Datum: the floor under the drive shaft's axis; x aft, y sideways, z up, in mm.

- Job: ties a pipe crawler's chassis to its two track side plates, over the drive gearmotor.
- Chassis rests at z 65, joined on the centreline at x 105, 166 and 222.
- Side plates lie at y ±40, joined at z 44.5, x 70, 140, 200 and 277, and located by dowels at x 58 and 240; the plates' seat at x 240 is a lengthwise slot.
- A cross member hangs at z 34, joined at x 204 and 232.
- The gear case ends at x 41.
- Gearmotor: 32 across, axis at y −3.5, z 31, from x 47 to 169. Its mount (x 41 to 47) reaches z 58.5, 10 wide at the top. Both must slide 16 aft, then drop out.
- Leads pass upward at x 183, y 3 (24 × 10, long side across) and x 254, y 0 (30 × 14, long side lengthwise). The first is the gearmotor's; the second, 7 thick, serves a roll motor ahead of the crawler, and turns out sideways under the frame at x 277.
- Load: 600 N lengthwise, chassis to plates.
- Weight here helps grip, up to 2 kg. Wet, washed down.
- Three a year.

The frame has to be stiff and fairly heavy, yet hollow enough for a motor to leave from below. Stainless 304 stands the washing and puts weight on the tracks. A solid block of this outline would weigh 3.6 kg, so it is milled from below into a shell with 3.5 mm walls, about 1.7 kg.

The plate is 80 mm wide and 15 mm thick, with a 39 mm stem up to the chassis. A tunnel runs to x 188, 3 mm past the motor's end when it has slid aft. Under the ribs it opens to z 49, 2 mm above the motor; ahead of the first rib it opens to z 61.5 for the mount's top.

Solid lands stay wherever a screw enters: M6 on top, M4 at the sides, M5 below. 600 N on three M6 screws is 600/(3 × 20) = 10 MPa. Lengthwise, one 4 mm dowel a side takes 300/12.6 = 24 MPa.

CAD program (CadQuery, mm):

```python
"""Track frame. A ribbed shell, open below; its front bears on the gear case, and the motor slides aft in it and drops out."""

import cadquery as cq

UP = (0, 0, 1)
DOWN = (0, 0, -1)
SIDES = (-1, 1)  # near, far
PITCH = {1.4: 0.3, 2: 0.4, 3: 0.5, 4: 0.7, 5: 0.8, 6: 1.0}
PIN_PRESS = 0.025
PLATE_Y = 40
FRAME_X, FRAME_Z, STEM_HALF, FRAME_WALL, TUNNEL_END, TUNNEL_HALF = (41, 287), (34, 49), 19.5, 3.5, 188, 25
RIB_XS, RIB_T, REAR_BAY_X, WING_BAYS = (105, 166, 222), 16, 246, ((77, 133), (147, TUNNEL_END), (207, 233))
CROSS_HALF = 12
CHASSIS_UNDER = 65
MOTOR_WAY = ((183, 3), 24, 10)
ROLL_WAY = ((254, 0), 30, 14)
FRAME_SCREWS = [(x, 44.5) for x in (70, 140, 200, 277)]  # x, z in the side plates
FRAME_DOWELS = [(x, 44.5) for x in (58, 240)]
CROSS_BOLTS = [(204, 0), (232, 0)]
STEM_SCREWS = [(x, 0) for x in RIB_XS]


def on_z(z, points):
    return [(x, y, z) for x, y in points]


def on_y(y, points):
    return [(x, y, z) for x, z in points]


def block(x, y, z):
    """A box between two values of x, y and z; one number stands for plus and minus."""
    spans = [v if isinstance(v, tuple) else (-v, v) for v in (x, y, z)]
    size = [abs(b - a) for a, b in spans]
    return cq.Workplane("XY").box(*size).translate(tuple(sum(v) / 2 for v in spans))


def bay(x, y, z):
    """A block with rounded upright edges."""
    return block(x, y, z).edges("|Z").fillet(6.5)


def drill(body, points, way, d, depth, blind=False):
    way = cq.Vector(*way)
    for p in points:
        start = cq.Vector(*p)
        body = body.cut(cq.Workplane(obj=cq.Solid.makeCylinder(d / 2, depth, start, way)))
        if blind:
            tip = cq.Solid.makeCone(d / 2, 0, 0.3 * d, start + way * depth, way)
            body = body.cut(cq.Workplane(obj=tip))
    return body


def tap(body, points, way, size, depth):
    body = drill(body, points, way, size, depth)
    return drill(body, points, way, size - PITCH[size], depth + 2 * PITCH[size], blind=True)


def cable_ways(body, z, depth, beyond=0):
    """The slots for the motors' leads; the roll motor's may run on aft."""
    (x, y), length, width = ROLL_WAY
    top = cq.Workplane("XY", origin=(0, 0, z))
    motor = top.center(*MOTOR_WAY[0]).slot2D(*MOTOR_WAY[1:], angle=90).extrude(-depth)
    roll = top.center(x + beyond / 2, y).slot2D(length + beyond, width).extrude(-depth)
    return body.cut(motor).cut(roll)


(x0, x1), (z0, z1), inside = FRAME_X, FRAME_Z, STEM_HALF - FRAME_WALL
frame = block(FRAME_X, PLATE_Y, FRAME_Z).union(block(FRAME_X, STEM_HALF, (z1, CHASSIS_UNDER)))

# the motor's tunnel, room for the roll motor's lead, and bays between the side screws
low = (z0, z1 - FRAME_WALL)
frame = frame.cut(bay((x0 - 10, TUNNEL_END), TUNNEL_HALF, low))
frame = frame.cut(bay((REAR_BAY_X, x1 + 10), TUNNEL_HALF, low))
for x in WING_BAYS:
    for s in SIDES:
        frame = frame.cut(bay(x, (s * CROSS_HALF, s * (PLATE_Y - FRAME_WALL)), low))

# the ribs clear the motor
frame = frame.cut(bay((x0 - 10, TUNNEL_END), inside, FRAME_Z))

# the stem's bays
for x in ((x0 - 10, RIB_XS[0] - RIB_T / 2), (RIB_XS[0] + RIB_T / 2, RIB_XS[1] - RIB_T / 2), (REAR_BAY_X, x1 + 10)):
    frame = frame.cut(bay(x, inside, (z0, CHASSIS_UNDER - FRAME_WALL)))

frame = cable_ways(frame, CHASSIS_UNDER, CHASSIS_UNDER - z0, beyond=13)
frame = tap(frame, on_z(CHASSIS_UNDER, STEM_SCREWS), DOWN, 6, 11)
frame = tap(frame, on_z(z0, CROSS_BOLTS), UP, 5, 11.5)
for s in SIDES:
    frame = tap(frame, on_y(s * PLATE_Y, FRAME_SCREWS), (0, -s, 0), 4, 10)
    frame = drill(frame, on_y(s * PLATE_Y, FRAME_DOWELS), (0, -s, 0), 4 - PIN_PRESS, 9, blind=True)

result = frame
```
